Turning on a 2 mm axle, this lever props a breaker's latch until a bimetal strip, a striker or the other pole turns it, and after the striker's blow knocks the contact open. With the contacts closed, the latch presses 5 N straight at the axle from 9.7 mm away, overlapping by 0.7 mm; the strip pushes 5.2 mm in front of the axle and the striker 7.5 mm behind it, and 13.3 mm from the axle a 2 mm pin joins both poles' levers, its 1.4 mm end idle until the first latch is free. From the middle plane toward the cover, the latch sweeps 2.6 to 4.6 mm and the strip 3.8 to 6.4 mm, striker and contact lie on it, and a slot in the contact's carrier, 9 mm from the axle and 3.4 to 5.4 mm on the base side, limits the swing to 19.5°; closing the contacts turns carrier and lever together by 24.6°, and a spring between them pushes the lever's peg back; 1,000,000 are needed a year.

The lever has to meet parts at four heights, so it is a 2 mm plate level with the latch, with pegs and one raised arm. It is moulded in PBT-GF30, whose bores keep their size.

- **Raised arm:** it meets the strip at 4.9 to 6.4 mm and so passes 0.3 mm over the folding latch.
- **Anvil:** a 2.4 mm peg that crosses the middle plane. The striker hits one side of it, and its other side then hits the contact.
- **Stop peg:** 7.6 mm long, to reach the slot on the base side.
- **Coupling:** a 1.98 mm hole grips the pin, and a slot on the other face takes the neighbour's thin end. One shape thus serves both poles.

The coupling slot gives 1.05 mm of idle travel each way, or 4.5° at 13.3 mm. The prop leaves the latch after 0.7 mm at 9.7 mm, or 4.1°. A strip therefore frees its own latch first.

The part in FreeCAD (millimetres):

```python
"""Trip lever. Origin on the axle in the middle plane, Y to the front, Z toward the cover, lying at OFF; closing the contacts turns it 24.6 degrees counter-clockwise. Striker or bimetal turns it clockwise, and its prop leaves the latch; then its anvil knocks the contact open."""

import FreeCAD as App
import Part
from FreeCAD import Vector
from math import asin, degrees, radians, sqrt, tan


def polar(r, angle):
    return App.Rotation(Vector(0, 0, 1), angle).multVec(Vector(r, 0, 0))


DRAFT = 0.6
PLAY = 0.1
BORE = 2.2
HUB_D = 4.2
HUB_Z = 5.4
LATCH_R = 13.2
LATCH_A = 104
TAIL = 9
CATCH = 0.7
GRIP = 0.02
ARM_Z = 0.9
LEVER_Z = 2.6
LEVER_T = 2
PEG_D = 2
STOP_R = 9
STOP_A = 44
COUPLING_R = 13.3
COUPLING_A = 26.5
COUPLING_D = 1.4
COUPLING_BODY = 2
COUPLING_TOP = 6
LOST_MOTION = 0.95
ANVIL = polar(8.2, -89)
ANVIL_W = 2.6
FEELER = (polar(5.8, 178), polar(9.9, 124.5))
FEELER_W, FEELER_Z = 1.7, (4.9, 6.4)  # the end of the arm for the bimetal passes over the folded latch
COUPLING = polar(COUPLING_R, COUPLING_A)
PROP_A = LATCH_A - degrees(asin(TAIL / LATCH_R))  # the latch's tail presses straight at the pivot
PIVOT = Vector(0, 0, 0)


def disc(d, centre, bottom, top):
    return Part.makeCylinder(d / 2, top - bottom, centre + Vector(0, 0, bottom))


def bar(width, a, b, bottom, top):
    """Round-ended bar from a to b."""
    a, b = a + Vector(0, 0, bottom), b + Vector(0, 0, bottom)
    end = (b - a).normalize() * (width / 2)
    side = Vector(-end.y, end.x, 0)
    outline = Part.Wire([
        Part.LineSegment(a - side, b - side).toShape(),
        Part.Arc(b - side, b + end, b + side).toShape(),
        Part.LineSegment(b + side, a + side).toShape(),
        Part.Arc(a + side, a - end, a - side).toShape(),
    ])
    return Part.Face(outline).extrude(Vector(0, 0, top - bottom))


def drafted(d, centre, top, bottom):
    """A disc at height top that reaches down to bottom, its wall leaning in by the draft."""
    height = top - bottom
    return Part.makeCone(d / 2, d / 2 - height * tan(radians(DRAFT)), height, centre + Vector(0, 0, top), Vector(0, 0, -1))


peg, slot = polar(STOP_R, STOP_A), [COUPLING + polar(LOST_MOTION, COUPLING_A + a) for a in (90, -90)]
lever_top = LEVER_Z + LEVER_T

prop = Part.makeBox(2.6, sqrt(LATCH_R ** 2 - TAIL ** 2) - PLAY / 2, LEVER_T, Vector(-CATCH / 2, 0, LEVER_Z))
prop.rotate(PIVOT, Vector(0, 0, 1), PROP_A - 90)
lever = bar(3.8, PIVOT, COUPLING, LEVER_Z, lever_top).multiFuse([
    bar(3.2, slot[0], slot[1], LEVER_Z, lever_top),
    bar(2.6, PIVOT, peg, LEVER_Z, lever_top),
    bar(ANVIL_W, PIVOT, ANVIL, LEVER_Z, lever_top),
    bar(FEELER_W + 0.7, PIVOT, FEELER[0], LEVER_Z, lever_top),
    prop,
]).removeSplitter()

feeler = disc(FEELER_W + 0.5, FEELER[0], LEVER_Z, FEELER_Z[1]).fuse(
    bar(FEELER_W, FEELER[0], FEELER[1], FEELER_Z[0], FEELER_Z[1])).removeSplitter()

# slot for the neighbour's trip pin
pin_slot = bar(3.2, slot[0], slot[1], LEVER_Z - LEVER_T, LEVER_Z).cut(
    bar(COUPLING_D + 2 * PLAY, slot[0], slot[1], LEVER_Z - LEVER_T, LEVER_Z))

part = lever.multiFuse([
    disc(HUB_D + 0.4, PIVOT, LEVER_Z, HUB_Z),
    disc(3.6, COUPLING, lever_top, COUPLING_TOP),
    feeler,
    # hub, anvil, stop peg
    drafted(HUB_D, PIVOT, LEVER_Z, ARM_Z),
    drafted(ANVIL_W - 0.2, ANVIL, LEVER_Z, -1.2),
    drafted(PEG_D + PLAY, peg, LEVER_Z, 0.4 - HUB_Z),
    pin_slot,
]).removeSplitter()

part = part.cut(disc(BORE, PIVOT, ARM_Z - 1, HUB_Z + 1))
part = part.cut(disc(COUPLING_BODY - GRIP, COUPLING, LEVER_Z, LEVER_Z + COUPLING_TOP))

result = part.removeSplitter()
Part.show(result)
```
